This is the lid over a rover's drive electronics. It closes an opening of 180 x 220 mm with 10 mm corners in a flat deck of 1.5 mm aluminium sheet. Dust and showers must stay out, and the lid comes off often.

A strip of closed-cell foam, 15 mm wide and 3 mm thick, lies on the deck all round the opening and should be pressed down to 2 mm. Assume it pushes back with 50 kPa. The deck can take captive M4 nuts anywhere along the strip's middle. A hinge post stands 106 mm from the opening's centre, beyond one of the 220 mm edges, so the lid has to end before it. Two a year.

The lid has to press foam evenly and weigh little, so it is a flat piece of 1.5 mm 5052, laser-cut in one pass with its holes. At two a year a pressed rim would need a tool for nothing.

It overlaps the opening by 15 mm all round, the width of the foam, which makes it 210 x 250 mm. Its edge then stops 1 mm short of the hinge post.

Ten 4.5 mm holes lie on the foam's middle line, at most 98 mm apart. The foam pushes up with 0.75 N per millimetre of edge. On the short sides, where the screws are furthest apart, a 50 mm band of the sheet running over three screws bows about 0.4 mm between them. That is less than the 1 mm the foam is pressed, so contact is kept. Eight screws would save time at each opening, but their gaps of 118 mm on the long sides would bow about 0.8 mm and leave the foam barely pressed.

The lid comes down on the deck's nuts, which stop it when the foam is at 2 mm. To press the foam that far takes about 65 N at each screw, and an M4 tightened to only 0.5 N m pulls with some 600 N, so without a stop it would crush the foam round it and dish the sheet. The deck's designer is therefore asked to press the nuts in from above: the body of a common M4 clinch nut is 7.9 mm across and stands 2 mm high. Each screw then clamps the lid between its head and the nut, and only the foam's 65 N pulls at the nut's seat in the deck. Loose spacer rings would do the same, but could drop into the electronics whenever the lid is off. The foam's designer is asked for an 8 mm hole round each nut, which leaves 3.5 mm of foam on either side, and 2.5 mm outside it at the lid's corners.

The part in OpenSCAD (millimetres):

```openscad
// Board hatch. The opening's centre lies at x = -276, y = 0, and the hinge post stands beyond the edge toward +x; the underside is at z = 0.

$fn = 96;

CLEAR = 4.5;  // clearance hole for M4
SHEET = 1.5;
length = 180;  // length and middle of the opening
x = -276;
HATCH_W = 220;
HATCH_LAP = 15;
HATCH_CORNER = 10;
HATCH_PITCH = 100;  // its screws stand no further apart than the pitch

// Places evenly spaced round a rectangle, a pitch apart at most.
function border_of(length, width, pitch, x = 0) =
    let (nx = ceil(length / pitch), ny = ceil(width / pitch))
    [for (i = [0:nx], j = [0:ny])
        if (i == 0 || i == nx || j == 0 || j == ny)
            [x + length * (i / nx - 0.5), width * (j / ny - 0.5)]];

HATCH_SCREWS = border_of(length + HATCH_LAP, HATCH_W + HATCH_LAP, HATCH_PITCH, x);

// A hatch's opening, grown by a lap all round.
module hatch_shape(lap) {
    translate([x, 0])
        offset(r = HATCH_CORNER)
            square([length + 2 * lap - 2 * HATCH_CORNER, HATCH_W + 2 * lap - 2 * HATCH_CORNER], center = true);
}

module hatch_outline() {
    difference() {
        hatch_shape(HATCH_LAP);
        for (p = HATCH_SCREWS)
            translate(p)
                circle(d = CLEAR);
    }
}

linear_extrude(height = SHEET)
    hatch_outline();
```
